Four bolts clamp a wooden pusher propeller to its engine. The part wanted goes between the bolt heads and the wood.

- Propeller hub: beech, 44 mm across and 20 mm thick.
- Bolts: M4 × 35 on a 29 mm circle, evenly spaced, with 7 mm heads. The engine's threads are 13 mm deep.
- A 9.9 mm pilot on the shaft centres everything and ends 24 mm from the engine's hub face. It must not stand proud.
- A 44 mm spinner screws up against the part's rear face. It touches only outside a 38 mm circle.
- Speed reaches 8,500 rpm and torque 2.6 N·m, so it has to run true.
- Allow for about 1 kN of clamp in each bolt.

Beech crushes under small bolt heads. Four heads alone would press 4 kN onto about 100 mm², or 40 MPa. A full disc of 44 mm spreads the same force over 1,380 mm², about 3 MPa, and gives the spinner its seat.

At 8,500 rpm it must be concentric, so it is turned from aluminium bar with the 10 mm bore made in the same setting. The bore runs on the shaft's pilot.

It is 4 mm thick. With the 20 mm hub that comes level with the end of the pilot, so the spinner can pull up tight. The bolts then reach 35 - 20 - 4 = 11 mm into the engine's threads, without touching bottom.

The four bolt holes are 4.5 mm. They can be loose, because the pilot does the centring.

CAD program (FreeCAD, mm):

```python
"""Propeller washer."""

import math

import FreeCAD as App
import Part
from FreeCAD import Vector

CLEAR = {3: 3.4, 4: 4.5, 5: 5.5, 6: 6.6}  # clearance holes
PROP_BORE = 10
PROP_BOLTS = 29
WASHER = (44, 4)


def sin(degrees):
    return math.sin(math.radians(degrees))


def cos(degrees):
    return math.cos(math.radians(degrees))


def prop_bolts():
    return [(PROP_BOLTS / 2 * cos(a), PROP_BOLTS / 2 * sin(a)) for a in (45, 135, 225, 315)]


def hole(radius, x=0, y=0):
    return Part.makeCylinder(radius, WASHER[1] + 2, Vector(x, y, -1))


washer = Part.makeCylinder(WASHER[0] / 2, WASHER[1])
washer = washer.cut(hole(PROP_BORE / 2))
for x, y in prop_bolts():
    washer = washer.cut(hole(CLEAR[4] / 2, x, y))

result = washer
Part.show(result)
```
